A payload drone's folding arm hangs on a fixed beam, which starts on the craft's centre line, runs out level at 56° to it and meets its mirror twin there. Measured along its axis from that line, a hinge with a 30.3 mm square socket covers 320 to 350 mm and has two cross bolts at 330, 10.3 mm above and below the axis, in sleeves of 5 mm outside diameter; a splice plate's 3.2 mm rivet enters the top at 34, signal cables enter from a hollow rail on the inboard side at 58, a 3 mm cord is knotted underneath at 80, and power plugs of 16 × 8 × 29.5 mm, which come through the beam from the hinge, leave it downward around 120. The rotors lift with 222 N at 640 mm, the deck's support ends at 183 mm, rain reaches everything, and 240 of this hand are needed a year.

The socket asks for a 30 mm square outside, and the wires need a hollow beam, so this is stock 6061-T6 tube, sawn, drilled in a jig and milled for its slot. It can then be welded into the deck.

Where it leaves the deck it carries 222 N × 457 mm = 101 N m. A 2 mm wall gives a section modulus of 1,960 mm³, so the stress is 52 MPa, about half of what 6061 keeps beside a weld.

The inner end is cut 34° from square to meet its twin on the centre line. The outer end stops at 349.5 mm, half a millimetre short of the joint face, so that the hinge halves touch and the tubes don't.

The plugs get a 56 × 18 mm slot in the underside, where rain doesn't fall in. It lies inboard of the deck's edge; if the whole 101 N m reached it, its section would see 85 MPa. The signal hole is 16 mm, the cord hole 3.5, and the sleeve holes 5.1 for a bed of adhesive.

The model, in CadQuery:

```python
"""Stub."""

import math
import cadquery as cq

ARM_TUBE = (30, 30, 2)
ARM_ANGLE = 56  # the arm axes meet in pairs on the centre line
HINGE_S = 350
POWER_SLOT_S, POWER_SLOT, CORD_HOLE_S = 120, (56, 18), 80  # under the stub, for the drives' plugs and the elastic cord
SIGNAL_HOLE_S, SIGNAL_HOLE_D = 58, 16  # from the inner rail into the stub
CHEVRON_RIVET_S = 34
SOCKET = ARM_TUBE[0] + 0.3  # the tube's tolerance, and a bed of epoxy
TUBE_GAP = 0.5
FORK_BOLT_X = -20
HINGE_BOLT_Z = 10.3
POCKET_R = 4.2
SLEEVE, SLEEVE_PLAY = (6, 4.2, SOCKET - 0.05), 0.1  # bonded through the tube, so that a bolt clamps solid metal
HINGE_SLEEVE = (5, 3.2, SLEEVE[2])
EDGE = 0.5
RIVET_HOLE = 3.3
CORD = 3

w, h, wall = ARM_TUBE
length = HINGE_S - TUBE_GAP
mitre = w / 2 / math.tan(math.radians(ARM_ANGLE))

top = cq.Workplane("XY", origin=(0, 0, h / 2))
bottom = cq.Workplane("XY", origin=(0, 0, -h / 2))
inner_side = cq.Workplane("XZ", origin=(0, w / 2, 0))
power_slot = cq.Sketch().rect(*POWER_SLOT).vertices().fillet(POCKET_R)

# A length of tube along its own x, mitred at the root
tube = (
    cq.Workplane("XY")
    .polyline([(-mitre, w / 2), (mitre, -w / 2), (length, -w / 2), (length, w / 2)])
    .close()
    .extrude(h / 2, both=True)
    .cut(cq.Workplane("XY").box(3 * length, w - 2 * wall, h - 2 * wall))
)

result = (
    tube
    .copyWorkplane(top)
    .moveTo(CHEVRON_RIVET_S, 0)
    .circle(RIVET_HOLE / 2)
    .cutBlind(-wall)
    .copyWorkplane(inner_side)
    .moveTo(SIGNAL_HOLE_S, 0)
    .circle(SIGNAL_HOLE_D / 2)
    .cutBlind(wall)
    .copyWorkplane(bottom)
    .moveTo(CORD_HOLE_S, 0)
    .circle((CORD + EDGE) / 2)
    .cutBlind(wall)
    # the hinge's sleeves go through both sides
    .copyWorkplane(inner_side)
    .pushPoints([(HINGE_S + FORK_BOLT_X, z) for z in (-HINGE_BOLT_Z, HINGE_BOLT_Z)])
    .circle((HINGE_SLEEVE[0] + SLEEVE_PLAY) / 2)
    .cutBlind(w)
    .copyWorkplane(cq.Workplane("XY", origin=(POWER_SLOT_S, 0, -h / 2)))
    .placeSketch(power_slot)
    .cutBlind(wall)
)
```
